Dust and splashes must stay out of a robot's elbow joint, where a plastic cap closes over the electronics. The cap sits on the end of a cast tube, 182 mm outside and 170 inside, cut at 26° to the square. Three posts hold the cap so that 1.3 mm remains between its edge and the rim, give or take the tolerances of a casting and a moulding. Ribs on the cap reach into the tube to 169 mm across. Fitters take the cap off now and then, and the seal should stay on the housing and work again. The cap's screws are small, so it can't need much force. One per robot, 150 a year.

A solid rubber ring would need more force than small screws in a plastic cap should give, and it couldn't follow an uneven edge. Closed-cell EPDM foam can. At 2 mm free and 1.3 mm squeezed it gives up 35% of its thickness, which leaves room for tolerances both ways.

Because the tube is cut at 26°, its rim is an ellipse, longer by 1 / cos 26° = 1.11. The gasket is cut flat to that shape: 181.4 × 201.8 mm outside and 170.6 × 189.8 inside. It keeps 0.3 mm back from both edges of the rim, so that nothing stands out past the tube and the cap's ribs pass freely inside. The cap tapers, and at the rim's high end its edge lies 1.3 mm in from the tube's outside; there a strip of foam about 1 mm wide stays in sight, but the whole of the cap's 2.5 mm edge still presses on the gasket.

It is bonded to the rim, and stays there when the cap comes off. Cutting from sheet needs no tool, which suits 150 a year.

The model, in OpenSCAD:

```openscad
// Cap gasket M.

$fn = 360;

FOAM_T = 2;

d = 182;
wall = 6;
slant = 26;

module gasket_outline() {
    stretch = 1 / cos(slant);
    scale([stretch, 1])
        difference() {
            circle(r = d / 2 - 0.3);
            circle(r = d / 2 - wall + 0.3);
        }
}

linear_extrude(height = FOAM_T)
    gasket_outline();
```
